In a panelboard, each row of two breakers is fed by one connector. This one brings current from a bar at the side. Datum, in mm: midway between the breakers, level with their seat.

- Up to 100 A a row.
- Bar: top face 24 below the seat, centred 56 to one side. A 10-32 screw with an 11 washer goes in there from the front.
- Bolt-on breakers: tabs lie level with the seat, 10-32 screws 11 out on both sides.
- Plug-on breakers: jaws push on from the front and grip the edges of a tail 8 wide and 4 thick, from 17.5 to 27 out on both sides.
- Moulded cradles support it 4 below the seat, 27 to 30 out, between cheeks 8.3 apart.
- A moulded arch holds it down at the middle.
- Another phase's bar lies behind, 36 wide and centred, its top 24 below the seat; keep 19.1 of air.
- The cover's opening is 15.3 wide, and 12 wide beyond 31 out.
- 56,000 a year.

One strip of 4 mm copper can serve both breakers and the bar. At 56,000 a year it comes from a progressive die. It is tinned for its joints.

The middle is a flat pad, 12.7 x 32.5 mm, with two tapped holes for bolt-on tabs and clear space between them for the arch. It ends 16.25 mm out, before the jaws begin. There the copper narrows to the 8 mm tails. Their front edges have 30 degree lead-ins, 0.7 mm wide, so that a jaw slides on.

One tail bends down at 70 degrees. The bend starts just past 30 mm, which leaves the cradle a flat seat. The leg stays about 21 mm from the middle bar and the pad 20 mm above it, both over 19.1 mm.

The leg is 8 mm wide where it passes the 12 mm opening, and 10 mm lower down. The foot widens to 12.7 mm to carry the 11 mm washer.

The neck at the lead-ins is the hottest spot to watch: 100 A / 31 mm2 = 3.2 A/mm2. Its temperature is to be tested.

CAD program (CadQuery, mm):

```python
"""Outer connector."""

import math
import cadquery as cq

UNF_10 = (4.83, 0.794)
CLEAR_10 = 5.4
TRIM_T = 2
BOX_D = 146
BOX_T = 1.5
CLIP_T = 0.6
BACK_Z = -TRIM_T - CLIP_T - BOX_D
FRONT_T = 1.5
FRONT_Z = -32
RAIL_H = 18
RAIL_Z = BACK_Z + BOX_T + RAIL_H
BRACKET_H = FRONT_Z - FRONT_T - RAIL_Z
BREAKER_H = 56
BREAKER_PLAY = 0.6
SEAT_Z = BRACKET_H - BREAKER_H - BREAKER_PLAY
BAR_T = 3
BAR_PITCH = 56
BAR_Z = 12
BAR_TOP = BAR_Z + BAR_T
LINK_T, PAD_W, PAD_L, PAD_Z, PAD_HOLE_X = 4, 12.7, 32.5, SEAT_Z, 11
NECK_W, TAIL_X, KNEE_X, LEG_SLOPE, FOOT_W, FOOT_X, FLARE_XS = 8, 30, 34.5, 70, 10, 64, (36.5, 40)
LEAD_X, LEAD_W, LEAD_ANGLE, LEAD_R = 17.5, 0.7, 30, 0.9  # lead-in for a jaw on the tails' shaved edges: start, width, angle, run-out
SOLE_X = 50
SOLE_FLARE = 1.5
SLOPE = math.radians(LEG_SLOPE)
HEEL_X = KNEE_X + (PAD_Z - LINK_T - BAR_TOP) / math.tan(SLOPE)
SHIN, ANKLE = ((-x, (KNEE_X - x) * math.tan(SLOPE) - LINK_T / 2) for x in FLARE_XS)
MITRE = LINK_T / 2 * math.tan(SLOPE / 2)


def strip(points, width):
    """Section in the XZ plane, extruded evenly to both sides."""
    return cq.Workplane("XZ").polyline(points).close().extrude(width / 2, both=True)


def bend(body, x, z, r_above, r_below):
    """Round both sides of the sheet where its middle line turns at x, z."""
    for side, r in ((1, r_above), (-1, r_below)):
        corner = (x - side * MITRE, 0, z + side * LINK_T / 2)
        body = body.edges(cq.selectors.NearestToPointSelector(corner)).fillet(r)
    return body


SOLE = [(SOLE_FLARE - SOLE_X, FOOT_W / 2), (-SOLE_X, PAD_W / 2), (-FOOT_X, PAD_W / 2)]

sole = BAR_TOP - PAD_Z
foot = sole + LINK_T / 2

# Strip from the foot, up the leg and along to the far tail
link = strip(
    [
        (-FOOT_X, sole + LINK_T),
        (-HEEL_X - MITRE, sole + LINK_T),
        (-KNEE_X - MITRE, 0),
        (TAIL_X, 0),
        (TAIL_X, -LINK_T),
        (-KNEE_X + MITRE, -LINK_T),
        (-HEEL_X + MITRE, sole),
        (-FOOT_X, sole),
    ],
    NECK_W,
)
link = bend(link, -HEEL_X, foot, LINK_T, 2 * LINK_T)
link = bend(link, -KNEE_X, -LINK_T / 2, 2 * LINK_T, LINK_T)

pad = (
    cq.Workplane("XY")
    .workplane(offset=-LINK_T)
    .rect(PAD_L, PAD_W)
    .extrude(LINK_T)
    .edges("|Z")
    .fillet(LINK_T / 2)
)

# Wider foot, up to the ankle
dx, dz = LINK_T / 2 * math.sin(SLOPE), LINK_T / 2 * math.cos(SLOPE)
heel = strip(
    [
        (-FOOT_X, sole + LINK_T),
        (-HEEL_X - MITRE, sole + LINK_T),
        (ANKLE[0] - dx, ANKLE[1] + dz),
        (ANKLE[0] + dx, ANKLE[1] - dz),
        (-HEEL_X + MITRE, sole),
        (-FOOT_X, sole),
    ],
    FOOT_W,
)
heel = bend(heel, -HEEL_X, foot, LINK_T, 2 * LINK_T)

# Taper from the ankle to the neck's width
flare = math.dist(SHIN, ANKLE)
shin = (
    cq.Workplane(
        cq.Plane(
            origin=(ANKLE[0], 0, ANKLE[1]),
            xDir=(math.cos(SLOPE), 0, math.sin(SLOPE)),
            normal=(-math.sin(SLOPE), 0, math.cos(SLOPE)),
        )
    )
    .polyline([(0, -FOOT_W / 2), (flare, -NECK_W / 2), (flare, NECK_W / 2), (0, FOOT_W / 2)])
    .close()
    .extrude(LINK_T / 2, both=True)
)

sole_plate = (
    cq.Workplane("XY")
    .workplane(offset=sole)
    .polyline([*SOLE, *((x, -y) for x, y in reversed(SOLE))])
    .close()
    .extrude(LINK_T)
)

link = link.union(pad).union(heel).union(shin).union(sole_plate)

screw_holes = (
    cq.Workplane("XY")
    .workplane(offset=-BOX_D)
    .pushPoints([(-PAD_HOLE_X, 0), (PAD_HOLE_X, 0)])  # for the screws of bolt-on breakers
    .circle(UNF_10[0] / 2)
    .extrude(2 * BOX_D)
)
bar_hole = (
    cq.Workplane("XY")
    .workplane(offset=-BOX_D)
    .center(-BAR_PITCH, 0)
    .circle(CLEAR_10 / 2)
    .extrude(2 * BOX_D)
)

# The four lead-ins. They run out past the tail's end, or over the knee.
lead_ins = (
    cq.Workplane("XY")
    .workplane(invert=True)
    .rarray(LEAD_X + FLARE_XS[0], 2 * (NECK_W / 2 - LEAD_W + LEAD_R), 2, 2)
    .slot2D(FLARE_XS[0] - LEAD_X + 2 * LEAD_R, 2 * LEAD_R)
    .extrude((LEAD_W + LEAD_R) / 2 / math.tan(math.radians(LEAD_ANGLE)), taper=LEAD_ANGLE)
)

result = link.cut(screw_holes).cut(bar_hole).cut(lead_ins)
```
